A robot's hollow wrist spindle carries its own small motor, which drives the gripper's screw. This part joins the two. Datum: the spindle's rear end face; forward is positive, in mm.

- Spindle: 25.98 outside, three radial M3 threads at 6, spaced 120°.
- A gear sits on the spindle, with its rear face at 14, and must be held there.
- Motor: behind the spindle, 22 diameter, boss 9.95 × 2, three M3 threads on a 17 circle.
- A 16 diameter bronze thrust washer lies on the part at 0, inside the spindle, and the gripper's screw turns against it. Opening the gripper against its stop pushes it rearward with up to 2,000 N.
- A magnet ring, 33 outside and 24 inside, is glued on behind, round the motor.
- A fixed plate surrounds the part from 7 to 10, with a 36 bore.
- Beside the part stand a second motor, reaching forward to 7, and the magnet ring's read head, reaching to 0.5. Both are fixed, and 17.5 from the axis at their nearest.
- Sealed and greased; 50 a year.

Motor, screw and spindle have to share one axis, which calls for a turned part with its bore and motor seat concentric. A cup does it: 34 outside, 26 bore, 17 long, with a 3 mm floor. It turns with 1 mm of air inside the fixed plate, and 0.5 mm beside the second motor and the read head.

The rim reaches forward to 14 and traps the gear. The floor lies against the spindle's end, carries the motor behind and the thrust washer in front. The motor's three screws are countersunk from inside, because the washer runs over their heads. A 10 hole centres the motor.

The 2,000 N leaves through three radial M3 screws, 667 N each in shear, or roughly 150 MPa at the thread's core. They are countersunk into the 4 mm wall to pass the plate. Aluminium 6061 is enough, since the bronze washer takes the rubbing. The flat rear face gives the magnet ring its seat.

CAD program (CadQuery, mm):

```python
"""Spindle cap. Forward is +z, and the spindle's rear end face lies at z = 184."""

import cadquery as cq

CLEARANCE = {3: 3.4}  # ISO 273 medium
LEAD = 0.5  # lead-in chamfer

small_plate = 3
gear_at = 198
spindle_top = 184
cap_screw_at = 190
spindle_cap_profile = [
    (10 / 2, spindle_top - small_plate),
    (34 / 2 - LEAD, spindle_top - small_plate),
    (34 / 2, spindle_top - small_plate + LEAD),
    (34 / 2, gear_at),
    (26 / 2 + LEAD, gear_at),
    (26 / 2, gear_at - LEAD),
    (26 / 2, spindle_top),
    (10 / 2, spindle_top),
]

part = (
    cq.Workplane("XZ")
    .polyline(spindle_cap_profile)
    .close()
    .revolve(360, (0, 0), (0, 1))
)

# For ISO 10642 heads.
part = (
    part.copyWorkplane(cq.Workplane("XY", origin=(0, 0, spindle_top)))
    .polarArray(17 / 2, 90, 360, 3)
    .cskHole(CLEARANCE[3], 2.24 * 3, 90, depth=small_plate)
)

cap_screw_spots = [
    cq.Workplane("YZ", origin=(0, 0, cap_screw_at)).plane.rotated((0, 0, 0))
    if a == 0
    else cq.Plane(
        origin=(0, 0, cap_screw_at),
        xDir=(0, 0, 1),
        normal=cq.Vector(1, 0, 0).transform(cq.Plane.XY().rotated((0, 0, a)).rG)
        if False
        else cq.Plane.XY().rotated((0, 0, a)).xDir,
    )
    for a in (0, 120, 240)
] if False else [
    cq.Plane(
        origin=(0, 0, cap_screw_at),
        xDir=(0, 0, 1),
        normal=cq.Plane.XY().rotated((0, 0, a)).xDir,
    )
    for a in (0, 120, 240)
]

for spot in cap_screw_spots:
    part = part.copyWorkplane(cq.Workplane(spot).workplane(offset=17)).cskHole(
        CLEARANCE[3], 7.6, 90, depth=5
    )

result = part
```
